Housing at the tip of a spraying drone's arm; it carries the motor and encloses its controller. Datum: rotor axis, at the arm tube's height.
- The 40 mm tube ends 47 mm behind the axis. A separate cap clamps it from above with M3 screws 76 and 89 mm behind, 26 mm to either side.
- Motor base: an 81.7 mm spigot with an O-ring, its flange 15 mm up, and four radial M3 threads on the diagonals, 9.5 mm up.
- Controller: a 74 mm round board, 20.5 mm down, with M3 screws on a 31 mm radius. It needs cooling. Its lamp, 31 mm behind the axis, must show below through a 40 × 25 mm lens.
- The wiring enters from the tube through a 16 mm bush.
- On four of every six, a spray nozzle hangs at 27 mm down on two M3 screws, 13 mm to either side.
- Lift: 150 N.
- Rain and washing down. 6,000 a year.

Cooling, sealing and clamping in one piece point to a metal shell, and 6,000 a year to die casting in A380. The shape is a cup 88 mm across with an open trough behind it for the tube. Everything opens up or down, so the die needs no slides.

The floor is 2.5 mm thick and lies 4 mm under the board. A soft pad fills that gap and leads the heat out. Four posts carry the board, and two more bosses thicken the floor for the nozzle's screws. The nozzle's threads go right through, so on the two pods in six without a nozzle, two 3 mm holes would stay open to washing water under the board. There, an M3 × 5 screw with a sealing patch closes each hole from below and ends 1.5 mm below the board. A rim underneath frames the lens, with a 7 mm hole for the lamp's light.

Lift acts 47 mm beyond the tube's end, so the joint sees 7 N m. The cap's screws, 29 and 42 mm behind that end, take under 60 N each.

The motor's screws are countersunk into the side. The bush's hole is drilled through the end wall, and a 2.5 mm drain lets out any water.

The part in build123d (millimetres):

```python
"""Pod."""

from math import cos, radians, sin, tan
from build123d import *

UP = (0, 0, 1)
DOWN = (0, 0, -1)
RIGHT = (1, 0, 0)
FRONT = (0, -1, 0)
PITCH = {3: 0.5, 4: 0.7, 5: 0.8, 6: 1, 12: 1.75}
CLEAR = {3: 3.4, 4: 4.5, 5: 5.5}
CAST_DRAFT = 1.5
TUBE_D = 40
SEAT_R = TUBE_D / 2 + 0.05
SPLIT = 1  # half the gap of a two-piece clamp
POD_R, POD_FLOOR, POD_RIM, POD_T = 44, -27, 15, 2.5
POD_TAIL = -96
POD_TUBE_END = -47
POD_EAR_Y = 31
POD_SCREWS = [(x, y) for x in (-89, -76) for y in (-26, 26)]
BUSH_AT = (-46.35, 0, -3.2)
BUSH_D = 16
LENS_X, LENS_SIZE, LENS_T = -37, (40, 25, 14), 2
ESC_Z = -20.5
ESC_SCREW_R = 31
DIAGONALS = (45, 135, 225, 315)
BASE_SCREW_Z = 9.5
BASE_SCREW_R = 43.7
DRAIN_X = 33.5
DRAIN_D = 2.5
ROD_SCREW_Y = 13


def polar(r, angle, z=0):
    return (r * cos(radians(angle)), r * sin(radians(angle)), z)


def outline(points, plane=Plane.XY, radius=0):
    with BuildSketch() as sketch:
        clockwise = sum((b[0] - a[0]) * (b[1] + a[1]) for a, b in zip(points, [*points[1:], points[0]])) > 0
        Polygon(*(points[::-1] if clockwise else points), align=None)
        if radius:
            fillet(sketch.vertices(), radius)
    return plane * sketch.sketch


def lathe(points, mode=Mode.ADD, at=(0, 0, 0)):
    """Revolves (r, z) points about an upright axis."""
    revolve(outline(points, Plane(at, RIGHT, FRONT)), Axis(at, UP), mode=mode)


def rod(start, way, d, length, mode=Mode.ADD, draft=0):
    with Locations(Plane(start, z_dir=way)):
        if draft:
            Cone(d / 2, d / 2 - length * tan(radians(draft)), length, align=(Align.CENTER, Align.CENTER, Align.MIN), mode=mode)
        else:
            Cylinder(d / 2, length, align=(Align.CENTER, Align.CENTER, Align.MIN), mode=mode)


def block(xs, ys, zs, mode=Mode.ADD, radius=0, draft=0):
    """A rectangle on zs[0], drawn to zs[1]."""
    corners = [(xs[0], ys[0]), (xs[1], ys[0]), (xs[1], ys[1]), (xs[0], ys[1])]
    extrude(outline(corners, Plane.XY.offset(zs[0]), radius), zs[1] - zs[0], taper=draft, mode=mode)


def gate_flat(r, width, zs):
    """The land on a round rim where the gate is sheared off."""
    block((r - 1, r + 0.05), (-width / 2, width / 2), zs)


def hole(at, along, d, depth, **more):
    return dict(at=tuple(at), along=tuple(along), d=d, depth=depth, **more)


def tapped(at, along, size, depth):
    return hole(at, along, round(size - PITCH[size], 1), depth + 3 * PITCH[size], tap=size, tap_depth=depth)


def drill(holes):
    for h in holes:
        rod(h["at"], h["along"], h.get("ream", h["d"]), h["depth"], Mode.SUBTRACT)
        if "tap" in h:
            rod(h["at"], h["along"], h["tap"], h["tap_depth"], Mode.SUBTRACT)
        if "countersink" in h:
            rod(h["at"], h["along"], h["countersink"], (h["countersink"] - h["d"]) / 2, Mode.SUBTRACT, 45)


ESC_SCREWS = [polar(ESC_SCREW_R, a)[:2] for a in DIAGONALS]
ROD_SCREWS = [(0, -ROD_SCREW_Y), (0, ROD_SCREW_Y)]  # without a nozzle, M3 x 5 screws with a sealing patch close these
POD_ROOM = [(0, POD_FLOOR + POD_T), (36.8, POD_FLOOR + POD_T), (40.1, -20.8), (41, POD_RIM - 0.8), (41.4, POD_RIM), (0, POD_RIM)]


def pod_trough():
    """The tube's seat, open upward, with a drafted end wall."""
    with BuildPart() as part:
        rod((POD_TAIL - 2, 0, 0), RIGHT, 2 * SEAT_R, 60)
        block((POD_TAIL - 2, -38), (-POD_R, POD_R), (-SPLIT, 30))
        split(bisect_by=Plane((POD_TUBE_END + 0.2, 0, -SEAT_R), z_dir=(1, 0, -tan(radians(CAST_DRAFT)))), keep=Keep.BOTTOM)
    return part.part


def lens_rim():
    with BuildPart() as part:
        for wall, taper, mode in ((0, -CAST_DRAFT, Mode.ADD), (LENS_T, CAST_DRAFT, Mode.SUBTRACT)):
            with BuildSketch(Plane((LENS_X, 0, POD_FLOOR))):
                SlotOverall(LENS_SIZE[0] - 2 * wall, LENS_SIZE[1] - 2 * wall, rotation=90)
            extrude(amount=21, taper=taper, mode=mode)
    return part.part


def pod_casting():
    with BuildPart() as part:
        rod((POD_TAIL - 1, 0, 0), RIGHT, 2 * SEAT_R + 5.6, 64)
        split(bisect_by=Plane((POD_TAIL, 0, -SPLIT), z_dir=(1, 0, tan(radians(CAST_DRAFT)))), keep=Keep.TOP)
        split(bisect_by=Plane.XY.offset(POD_RIM), keep=Keep.BOTTOM)
        block((POD_TAIL + 1, -69), (-POD_EAR_Y, POD_EAR_Y), (-SPLIT, -8), radius=4, draft=CAST_DRAFT)
        block((-74, -25), (-POD_EAR_Y + 1, POD_EAR_Y - 1), (-SPLIT, -3.5), draft=CAST_DRAFT)
        lathe([(0, POD_FLOOR), (38, POD_FLOOR), (POD_R - 0.5, -21), (POD_R, -SPLIT), (POD_R - 0.4, POD_RIM), (0, POD_RIM)])
        gate_flat(POD_R, 8, (-SPLIT - 2, -SPLIT + 2))
        add(lens_rim())
        add(pod_trough(), mode=Mode.SUBTRACT)
        lathe(POD_ROOM, Mode.SUBTRACT)
        for x, y in ESC_SCREWS:
            rod((x, y, ESC_Z), DOWN, 6.5, 5, draft=-5)
        for x, y in ROD_SCREWS:
            rod((x, y, ESC_Z - 1), DOWN, 6.5, 4, draft=-5)
    return part.part


POD_HOLES = [*[tapped((x, y, -SPLIT), DOWN, 3, 8.5) for x, y in POD_SCREWS], *[tapped((x, y, POD_FLOOR), UP, 3, 8) for x, y in ESC_SCREWS + ROD_SCREWS],
             *[hole(polar(BASE_SCREW_R + 0.1, a, BASE_SCREW_Z), polar(-1, a), CLEAR[3], 4, countersink=7) for a in DIAGONALS],
             hole((POD_TUBE_END, *BUSH_AT[1:]), RIGHT, BUSH_D, 10), hole((-ESC_SCREW_R, 0, POD_FLOOR), UP, 7, 4), hole((DRAIN_X, 0, POD_FLOOR), UP, DRAIN_D, 4)]
blank = pod_casting()
holes = POD_HOLES

with BuildPart() as part:
    add(blank)
    drill(holes)

result = part.part
```
